- Hangs a 150 g laser scanner under a robot's steel shelf. The scan must be levelled once, and the scanner must return to its heading after a swap.
- Datum: scanner axis, y pointing inward from the robot's corner.
- Scanner: body 50 × 50, four M3 threads 6 deep at (±18, ±18) in its top.
- Shelf: 10 mm plate, 8 mm above the scanner's top. M5 threads at (±18, 36) and (0, 74); 4 mm dowels at (0, 34) and (0, 60).
- Three peelable shims, 2 mm thick in layers of 0.05, go under the shelf at the M5 threads.
- A light wall piece hangs from two M3 pillars at (±18, 62).
- The cover's inner face is 29.8 mm out from the axis, towards the corner. On the -x side the cover bends by 45° into a face 35 mm from the axis; the plate's corner, rounded by 6 mm, clears that by 2.1 mm, where a square one would hit.
- Indoor use, 400 a year.

The 8 mm between shelf and scanner, less 2 mm of shim, leaves a 6 mm plate. It is 6061, laser cut to 50 × 107 mm, with holes, threads and dowel slot milled in one set-up so that they agree.

The scanner's screws are countersunk from above, since a head would foul the shims' gap. The M5 screws come from below, so they sit beyond the scanner's body where a key reaches them. Three of them define a plane: one 0.05 layer over the 38 mm between front and rear screws tilts the scan by 1.3 mrad.

The plate's heading comes from the dowels. One sits in a 4.03 hole, the other in a slot with 0.5 mm of float each way, so small errors in their spacing don't jam. Over 26 mm, 0.03 of play allows about 1.2 mrad each way.

That returns the plate, but not a new scanner, which only its four M3 screws place. Their 3.4 holes leave 0.2 mm each way at 25.5 mm from the axis, so they can add up to 7.9 mrad, less where the countersinks centre the screws. The plate alone therefore doesn't meet the need: after a swap, the new scanner's heading must be measured against a flat wall and corrected in the robot's software.

CAD program (build123d, mm):

```python
"""Lidar bracket."""

from functools import cache
from types import SimpleNamespace as Sizes
from build123d import *

LIDAR_BODY = 50
LIDAR_MOUNT = Sizes(t=6, reach=82, shim=2, base=18, screws=[(-18, 36), (18, 36), (0, 74)], pins=[(0, 34), (0, 60)], pin=4, pillars=(18, 62), pillar=40,
                    gap=2, flange=(48, 68))
PIN_SLIDE = 0.03
DOWEL_FLOAT = 0.5  # each way along the slot that takes the second of two dowels
CLEAR = {2: 2.4, 3: 3.4, 4: 4.5, 5: 5.5, 6: 6.6, 8: 9}
SUNK_HEAD, SINK = 2.24, 0.2
CUT = Mode.SUBTRACT
ON_BASE = (Align.CENTER, Align.CENTER, Align.MIN)


def pair(x, y):
    return [(-x, y), (x, y)]


def four(x, y, at=(0, 0)):
    return [(at[0] + a, at[1] + b) for b in (-y, y) for a in (-x, x)]


def edged(corners):
    """An outline's corners; one with a third number is chamfered by so much."""
    points = []
    for k, corner in enumerate(corners):
        here = Vector(*corner[:2])
        if len(corner) == 2:
            points.append(corner)
            continue
        for other in (corners[k - 1], corners[(k + 1) % len(corners)]):
            points.append(tuple(here + (Vector(*other[:2]) - here).normalized() * corner[2])[:2])
    return points


def outline(corners, plane=Plane.XY):
    with BuildSketch(plane) as sketch:
        with BuildLine():
            Polyline(*edged(corners), close=True)
        make_face()
    return sketch.sketch


def turn(profile, mode=Mode.ADD, axis=Axis.Z):
    """Revolves (radius, position) corners about z or x."""
    corners = profile if axis == Axis.Z else [(p[1], p[0], *p[2:]) for p in profile]
    revolve(outline(corners, Plane.XZ), axis, mode=mode)


def rod(d, z0, z1, at=((0, 0),), mode=Mode.ADD, on=Plane.XY):
    with Locations(*[on.location * Pos(x, y, z0) for x, y in at]):
        Cylinder(d / 2, z1 - z0, align=ON_BASE, mode=mode)


def bore(d, z0, z1, at=((0, 0),), on=Plane.XY):
    rod(d, z0, z1, at, CUT, on)


def block(width, length, z0, z1, at=((0, 0),), mode=Mode.ADD, on=Plane.XY, corner=0):
    with BuildSketch(on.offset(z0)) as sketch:
        with Locations(*at):
            RectangleRounded(width, length, corner) if corner else Rectangle(width, length)
    extrude(sketch.sketch, z1 - z0, dir=on.z_dir, mode=mode)


def countersink(m, depth, places):
    """Holes for ISO 10642 screws, down from each place."""
    top, neck = SUNK_HEAD * m / 2 + SINK, CLEAR[m] / 2
    with BuildPart() as cutter:
        turn([(0, 0.3), (top + 0.3, 0.3), (neck, neck - top), (neck, -depth), (0, -depth)])
    with Locations(*places):
        add(cutter.part, mode=CUT)


def dowel_slot(d, pins):
    """The two centres of the slot for the second pin, which points at the first, and its width."""
    first, second = (Vector(*p) for p in pins)
    way = (second - first).normalized() * DOWEL_FLOAT
    return tuple(second - way)[:2], tuple(second + way)[:2], d + PIN_SLIDE


def dowel_seats(d, pins, z0, z1):
    """A hole locates on the first pin, and a slot clocks on the second."""
    _, end, width = dowel_slot(d, pins)
    bore(width, z0, z1, pins[:1])
    with BuildSketch(Plane.XY.offset(z0)) as sketch:
        SlotCenterPoint(pins[1], end, width)
    extrude(sketch.sketch, z1 - z0, mode=CUT)


LIDAR_SCREWS, LINER_PILLARS = four(LIDAR_MOUNT.base, LIDAR_MOUNT.base), pair(*LIDAR_MOUNT.pillars)


@cache
def make_lidar_bracket():
    """Hangs under the steel shelf, with a hole and a slot for its two dowels, on three laminated shims that are peeled to level the scan."""
    m = LIDAR_MOUNT
    with BuildPart() as part:
        block(LIDAR_BODY, m.reach + LIDAR_BODY / 2, 0, m.t, [(0, (m.reach - LIDAR_BODY / 2) / 2)], corner=6)
        countersink(3, m.t, [(x, y, m.t) for x, y in LIDAR_SCREWS])
        bore(CLEAR[5], 0, m.t, m.screws)
        dowel_seats(m.pin, m.pins, 0, m.t)
        bore(3, 0, m.t, LINER_PILLARS)
    return part.part


result = make_lidar_bracket()
```
